Design the rear floor of a towing robot's welded chassis; 150 a year. Coordinates are x sideways and y rearward from the robot's middle, in mm. Its underside is 100 above the floor.

- Welded neighbours: one cross wall below and one on top, both at y 52 to 55; side frames at x ±132 to ±135, each with a 12 × 3 tab at y 200.
- Casters below at (±168, 200): M6 on a 46 square, 320 N each, 25 trail.
- Wheels and their stops, outboard of the frames, reach y 119.
- M4 from above or below: (±112, 117 and 257), (±120, 296), (±239, 158), (±75 and ±165, 280). M3: (11, 150).
- M5 units hung below: (±28, 263 and 303), (±70 and ±90, 305), (±224, 146), (±196, 268). A battery slides close above.
- The shell's plan is 670 × 540, with radii of 700 at the ends, 4,000 at the sides and 135 at the corners; its inside lies 4.5 further in.

It gets wet when floors are mopped.

The deck is a flat 304 blank, 4 mm thick, laser cut with all its holes, then tapped and countersunk. It is passivated after welding, since mop water reaches it.

The battery needs a clear top, so the M5 screws are countersunk. Their heads need 2.95 mm of depth; 3 mm sheet would leave a knife edge, while 4 mm leaves a seat and gives the M4 threads more than five turns.

The caster holes are 8.7 mm, for clinch nuts pressed in from above, so the casters unscrew from below. With a caster trailing sideways, the load acts 48 mm from the inner nuts. Counting only 60 mm of deck less two holes, the stress there is 320 × 48 / (42.6 × 16 / 6) = 135 MPa. At the side frame's outer face the lever is 58 mm, and the tab's slot takes 12.3 mm of the same width: 320 × 58 / (47.7 × 16 / 6) = 146 MPa. Both are below the steel's yield of about 210.

The outline follows the shell 14 mm inside its widest line, which leaves 9.5 mm to the skin. The wheel bays end at y 136, 17 mm behind the stops. Slots with 0.3 mm of play take the frames' tabs and place them for welding.

The part in build123d (millimetres):

```python
"""Rear deck."""

import math
from build123d import *

SIDES = (1, -1)
CORNERS = [(i, j) for i in SIDES for j in SIDES]
CLEAR = {3: 3.4, 4: 4.5, 5: 5.5, 6: 6.6, 8: 9, 10: 11}  # ISO 273, medium
LENGTH, WIDTH, END_R, SIDE_R = 670, 540, 700, 4000
PLAN = (LENGTH, WIDTH, END_R, SIDE_R, 135)
LUG_X = 125
LUG_Y = 159
LOWER_LUG_SCREW = 28
BUMPER_POSTS = [(224, 146), (224, -146), (196, 268), (196, -268)]
DECK_T = 4
DECK_INSET = 14
SHEET = 3
FRAME_X = 132
FRAME_OUT = FRAME_X + SHEET
TUNNEL_Y = 52
TAB_Y, TAB_L = (200, -248), 12
WHEEL_BAY = 136
CASTERS = [(i * 168, j * 200) for i, j in CORNERS]
CASTER_HOLES = 46
SCANNER_Y = 283
SCANNER_HOLES = (56, 40)
LINER_X = 120
LINER_Y = 266
LINER_SCREWS = 90
LINER_LIP = 14
CONTACT_X = 80
CONTACT_Y = 306
CLIP_REACH = 11
DECK_CLIP = (CLIP_REACH, 150)
RAIL_X = 112
RAIL_Y = 187
RAIL_SCREWS = 140


def square(pitch_x, pitch_y=None, about=(0, 0)):
    return [(about[0] + i * pitch_x / 2, about[1] + j * (pitch_y or pitch_x) / 2) for i, j in CORNERS]


def outline(plan, inset=0):
    """A plan of eight tangent arcs: bowed ends, bowed sides, round corners."""
    length, width, end_r, side_r, corner_r = plan
    end, side = Vector(0, length / 2 - end_r), Vector(width / 2 - side_r, 0)
    apart, way = (side - end).length, (side - end).normalized()
    along = ((end_r - corner_r) ** 2 - (side_r - corner_r) ** 2 + apart ** 2) / (2 * apart)
    centre = end + way * along + Vector(way.Y, -way.X) * math.sqrt((end_r - corner_r) ** 2 - along ** 2)
    to_end, to_side = (centre - end).normalized(), (centre - side).normalized()
    p, m, q = (centre + v * (corner_r - inset) for v in (to_end, (to_end + to_side).normalized(), to_side))
    with BuildSketch() as sketch:
        with BuildLine():
            for k in SIDES:
                ThreePointArc((-p.X, k * p.Y), (0, k * (length / 2 - inset)), (p.X, k * p.Y))
                ThreePointArc((k * q.X, q.Y), (k * (width / 2 - inset), 0), (k * q.X, -q.Y))
            for i, j in CORNERS:
                ThreePointArc(*[(i * v.X, j * v.Y) for v in (p, m, q)])
        make_face()
    return sketch.sketch


def on_end(x, k):
    """A place on the waist line of the rear (k = 1) or the front, with y pointing out."""
    return Rot(0, 0, 90 - 90 * k) * Pos(0, LENGTH / 2 - END_R) * Rot(0, 0, -k * math.degrees(math.asin(x / END_R))) * Pos(0, END_R)


def on_side(k, y):
    """A place on the waist line of the right (k = 1) or the left side, with y pointing out."""
    return Rot(0, 0, -90 * k) * Pos(0, WIDTH / 2 - SIDE_R) * Rot(0, 0, k * math.degrees(math.asin(y / SIDE_R))) * Pos(0, SIDE_R)


LUG_PLACES = [on_end(x, k) for k in (-1, 1) for x in (LUG_X, -LUG_X)] + [on_side(k, y) for k in SIDES for y in (LUG_Y, -LUG_Y)]


def lug_screws(inset):
    return [tuple((place * Pos(0, -inset)).position)[:2] for place in LUG_PLACES]


def discs(*rows):
    """Round holes as a sketch; each row is a diameter and its centres."""
    with BuildSketch() as sketch:
        for diameter, centres in rows:
            with Locations(*centres):
                Circle(diameter / 2)
    return sketch.sketch


SUNK = {4: 9.2, 5: 11.4, 6: 13.7, 8: 18.2}  # countersinks for ISO 10642 heads
BUMPER_HOLES = [(k * x, k * y) for k in SIDES for x, y in BUMPER_POSTS]
LINER_HOLES = [(i * LINER_X + j * LINER_SCREWS / 2, LINER_Y + LINER_LIP) for i, j in CORNERS]
REAR_CASTERS = CASTERS[::2]
CLINCH_HOLE = 8.7
RAIL_HOLES = [(i * RAIL_X, RAIL_Y + j * RAIL_SCREWS / 2) for i, j in CORNERS]
CONTACT_HOLES = [(i * CONTACT_X + j * 10, CONTACT_Y - 1) for i, j in CORNERS]


def deck_sketch(k):
    """The rear (k = 1) or front half of the deck, with what both halves carry."""
    half = lambda points: [(x, y) for x, y in points if y * k > 0]
    with BuildSketch() as sketch:
        add(outline(PLAN, DECK_INSET))
        with Locations((0, k * (TUNNEL_Y + LENGTH / 4))):
            Rectangle(WIDTH, LENGTH / 2, mode=Mode.INTERSECT)
        with Locations(*[(i * (FRAME_OUT + 100), 0) for i in SIDES]):
            RectangleRounded(200, 2 * WHEEL_BAY, 2, mode=Mode.SUBTRACT)
        with Locations(*[(i * (FRAME_X + SHEET / 2), TAB_Y[k < 0]) for i in SIDES]):
            Rectangle(SHEET + 0.3, TAB_L + 0.3, mode=Mode.SUBTRACT)
        add(discs((4, half(lug_screws(LOWER_LUG_SCREW)) + [(x, k * y) for x, y in LINER_HOLES])), mode=Mode.SUBTRACT)
    return sketch.sketch


def deck_sinks(k):
    """These screws lie flush, so that the battery slides over them."""
    return [(x, y, DECK_T) for x, y in BUMPER_HOLES + CONTACT_HOLES + square(*SCANNER_HOLES, (0, k * SCANNER_Y)) if y * k > 0]


with BuildPart() as part:
    with BuildSketch():
        add(deck_sketch(1))
        add(discs((4, RAIL_HOLES), (CLINCH_HOLE, [p for c in REAR_CASTERS for p in square(CASTER_HOLES, about=c)]), (3, [DECK_CLIP])), mode=Mode.SUBTRACT)
    extrude(amount=DECK_T)
    with Locations(*deck_sinks(1)):
        CounterSinkHole(CLEAR[5] / 2, SUNK[5] / 2, counter_sink_angle=90)

result = part.part
```
